A servo at each end of a gantry sits under a removable cover: a bent band between two cheeks. This is the front cheek. Datum: the gantry wall's outer face (x), the cover's mid-plane, the floor (z), in mm.

- The band's edge lies 86.1 from the mid-plane. It runs through (x, z) = (6, 590), (108, 590), (158, 640), (158, 840), (63, 945), (63, 1135) and back to (6, 1135).
- Above the band the cheek rises to a top edge at z 1222, from x 28 to 85. There it meets the rear cheek at the mid-plane.
- The wall is 1.9 thick. Three slots, 2.7 wide and 27 high, start at z 639.6, 849.6 and 1084.6, centred 87 from the mid-plane.
- The cover must come off by lifting it about 11 and pulling. Screws from below then lock it.
- The motor, 80 square, lies between z 638 and 718 and needs air.

Hooks cut in one piece with the cheek need no fasteners at the wall. There are three, each 24 mm high to fit the 27 mm slots. They drop 10 mm behind the wall with 0.4 mm of play, so an 11 mm lift frees them.

The cheek is laser-cut from 1.9 mm DC01, which enters the 2.7 mm slots with 0.4 mm each side. Its outline follows the band, which is welded to it. One fold at the top makes a flange 88 mm deep that reaches the mid-plane.

Three slanted vents, each 66 x 7 mm, start just below the motor's top edge and let out the warm air above it.

The part in OpenSCAD (millimetres):

```openscad
// Front cover cheek: the rear one, mirrored. Here x runs from the gantry's middle, so the wall's outer face lies at x 1057.

$fn = 96;
eps = 0.01;

SHEET = 1.9;
SHROUD_XS = [933, 1057];
SHROUD_INSIDE = SHROUD_XS[1] - SHEET;
COVER_Y = 88;
HOOK_ZS = [1085, 850, 640];
HOOK_NECK = 14;
HOOK_DROP = 10;
HOOK_NOSE = 7;
HOOK_PLAY = 0.4;
COVER = [[1057, 590], [1165, 590], [1215, 640], [1215, 840], [1120, 945], [1120, 1135]];
COVER_TAB = [[1142, 1222], [1085, 1222], [1057, 1135]];
VENT_AT = [1115, 760];
VENT_L = 66;
VENT_W = 7;
VENT_SLANT = -25;
VENT_PITCH = 47;

// The tab's flange bends inwards from here, with an inner radius of SHEET
TAB_TOP = COVER_TAB[0][1];
BEND_Z = TAB_TOP - 2 * SHEET;
BEND_RIGHT = point_at(COVER[5], COVER_TAB[0], BEND_Z);
BEND_LEFT = point_at(COVER_TAB[2], COVER_TAB[1], BEND_Z);

function row(count, pitch, middle = 0) =
    [for (k = [0 : count - 1]) middle + (k - (count - 1) / 2) * pitch];

// The point at height z on the line from a to b
function point_at(a, b, z) = a + (b - a) * (z - a[1]) / (b[1] - a[1]);

function arc(centre, r, from, to, steps = 24) =
    [for (k = [0 : steps])
        let (angle = from + (to - from) * k / steps)
        centre + r * [cos(angle), sin(angle)]];

module slot(length, width) {
    hull()
        for (side = [-1, 1])
            translate([side * (length - width) / 2, 0])
                circle(d = width);
}

module outline() {
    wall = SHROUD_XS[1];
    throat = SHROUD_INSIDE - HOOK_PLAY;
    hook = [
        [wall, HOOK_NECK],
        [throat - HOOK_NOSE, HOOK_NECK],
        [throat - HOOK_NOSE, -HOOK_DROP],
        [throat - 2, -HOOK_DROP],
        [throat, 4 - HOOK_DROP],
        [throat, 0],
        [wall, 0]
    ];
    hooks = [for (z = HOOK_ZS) for (q = hook) q + [0, z]];  // they hang in the shroud's slots
    polygon(concat(COVER, [BEND_RIGHT, BEND_LEFT, COVER_TAB[2]], hooks));
}

module face_sheet() {
    translate([0, SHEET - COVER_Y, 0])
        rotate([90, 0, 0])
            linear_extrude(SHEET)
                difference() {
                    outline();
                    for (z = row(3, VENT_PITCH, VENT_AT[1]))
                        translate([VENT_AT[0], z])
                            rotate(VENT_SLANT)
                                slot(VENT_L, VENT_W);
                }
}

module top_flange() {
    centre = [2 * SHEET - COVER_Y, BEND_Z];
    translate([BEND_LEFT[0], 0, 0])
        rotate([90, 0, 90])
            linear_extrude(BEND_RIGHT[0] - BEND_LEFT[0])
                polygon(concat(
                    [[-COVER_Y, BEND_Z - eps]],
                    arc(centre, 2 * SHEET, 180, 90),
                    [[0, TAB_TOP], [0, TAB_TOP - SHEET]],
                    arc(centre, SHEET, 90, 180),
                    [[SHEET - COVER_Y, BEND_Z - eps]]
                ));
}

// The cheek, with half of the leaning tab on top
union() {
    face_sheet();
    top_flange();
}
```
